This is the middle reduction in the rear drive of a toy car, between a small fast pinion and the gear on the wheel axle. Everything is module 0.5 with 20 degree teeth. z runs along the shaft.

What it has to fit:
- a fixed steel shaft of 2 mm, on which it turns at about 590 rpm;
- the driving pinion: 10 teeth, profile shift +0.3, 11.5 mm away, from z -1.4 to 3.0. The wheel it belongs to lies below z -1.4 and overlaps this part;
- the axle gear: 38 teeth, shift -0.3, 12.5 mm away on the opposite side, from z 3.9 to 7.9;
- the case's thrust face at z -0.65 and the cover at z 8.7.

It must pass on up to 0.15 N m at the axle gear, in both directions, greased. 200,000 are needed a year.

The two distances set the tooth counts: 36 for the wheel and 12 for the pinion. Both are moulded as one acetal piece, which runs well on a steel pin.

The axle gear's 0.15 N m at a radius of 9.5 mm is a tooth force of 16 N. Over its 4 mm face, with a form factor of 0.25, that is 16 / (4 × 0.5 × 0.25) = 32 MPa, about half of what acetal bears.

Twelve plain teeth would be undercut. A shift of +0.3 just avoids that and suits the axle gear's -0.3. The wheel gets -0.3 to match its driver.

The wheel is 2.5 mm wide, which leaves 1.4 mm to the overlapping wheels on both sides. The pinion runs on to z 8.4, past the axle gear.

A 0.4 mm hub keeps the wheel's face off the case, with 0.25 mm free there and 0.3 mm at the cover. A 1 mm recess thins the web so that it cools more evenly. The bore is 2.2 mm.

The model, in build123d:

```python
"""Second gear."""

import math
from build123d import *

FINE_DRAFT = 0.6
LEAD_IN = 0.3
RUN = 0.2
MODULE, SHIFT, BACKLASH, FACE, THRUST_HUB, SHAFT_D = 0.5, 0.3, 0.1, 2.5, 0.4, 2
WHEEL_GAP = 1.4  # between wheels that overlap: end play and rocking take 1.1 of it at most
OUTPUT_FACE = 4
DRIVE_TEETH = 36
LAST_PINION_TEETH = 12
GEAR_1_PINION_L, GEAR_2_PINION_L = (WHEEL_GAP + face + 0.5 for face in (FACE, OUTPUT_FACE))
CUT = Mode.SUBTRACT


def slope(degrees):
    return math.tan(math.radians(degrees))


def polar(r, degrees, about=(0, 0)):
    return about[0] + r * math.cos(math.radians(degrees)), about[1] + r * math.sin(math.radians(degrees))


def outline(points, r=0, smooth=False):
    """A sketch through points, with corners of radius r, or as one closed curve."""
    if sum(a[0] * b[1] - b[0] * a[1] for a, b in zip(points, [*points[1:], points[0]])) < 0:
        points = points[::-1]
    with BuildSketch() as sketch:
        with BuildLine():
            Spline(*points, periodic=True) if smooth else Polyline(*points, close=True)
        make_face()
        if r:
            fillet(sketch.vertices(), r)
    return sketch.face()


def post(at, d, root, tip, draft=FINE_DRAFT):
    """A round boss or core pin along z, d across at its tip."""
    place, high = Plane((at[0], at[1], root), z_dir=(0, 0, math.copysign(1, tip - root))), abs(tip - root)
    return Solid.make_cone(d / 2 + high * slope(draft), d / 2, high, place) if draft else Solid.make_cylinder(d / 2, high, place)


def turned(profile, at=(0, 0)):
    """A profile of (radius, z) revolved about z."""
    return Solid.revolve(Plane.XZ * outline(profile), 360, Axis.Z).translate((at[0], at[1], 0))


def bore(at, d, mouth, end):
    """A parallel hole with a lead-in at its mouth."""
    return turned([(0, mouth), (d / 2 + LEAD_IN, mouth), (d / 2, mouth + math.copysign(LEAD_IN, end - mouth)), (d / 2, end), (0, end)], at)


def teeth(count, shift):
    """The outline of an involute spur gear with a tooth on +x."""
    pitch, pressure = MODULE * count / 2, math.radians(20)
    base, root, tip = pitch * math.cos(pressure), pitch + MODULE * (shift - 1.25), pitch + MODULE * (shift + 1 - 0.1 * (shift > 0))
    thick = MODULE * (math.pi / 2 + 2 * shift * math.tan(pressure)) - BACKLASH * (0.2 if shift > 0 else 0.8)
    involute = lambda a: math.tan(a) - a
    half = lambda r: math.degrees(thick / (2 * pitch) + involute(pressure) - involute(math.acos(min(base / r, 1))))
    start = max(base, root)
    radii = [start, (2 * start + tip) / 3, tip]
    with BuildSketch() as gear:
        with BuildLine():
            for k in range(count):
                at, following = 360 * k / count, 360 * (k + 1) / count
                for side in (-1, 1):
                    ThreePointArc(*(polar(r, at + side * half(r)) for r in radii))
                    if start > root:
                        Line(polar(root, at + side * half(start)), polar(start, at + side * half(start)))
                Line(polar(tip, at - half(tip)), polar(tip, at + half(tip)))
                Line(polar(root, at + half(start)), polar(root, following - half(start)))
        make_face()
    return gear.face()


wheel = DRIVE_TEETH
pinion = LAST_PINION_TEETH
pinion_l = GEAR_2_PINION_L

with BuildPart() as gear:
    extrude(teeth(wheel, -SHIFT), FACE, dir=(0, 0, 1))
    extrude(teeth(pinion, SHIFT), FACE + pinion_l, dir=(0, 0, 1))
    add(turned([(2.9, 0), (MODULE * wheel / 2 - 2.2, 0), (MODULE * wheel / 2 - 2.4, 1), (3.1, 1)]), mode=CUT)
    add(post((0, 0), 3.8, 0, -THRUST_HUB, 10))
    add(bore((0, 0), SHAFT_D + RUN, -THRUST_HUB, FACE + pinion_l), mode=CUT)

result = gear.part
```
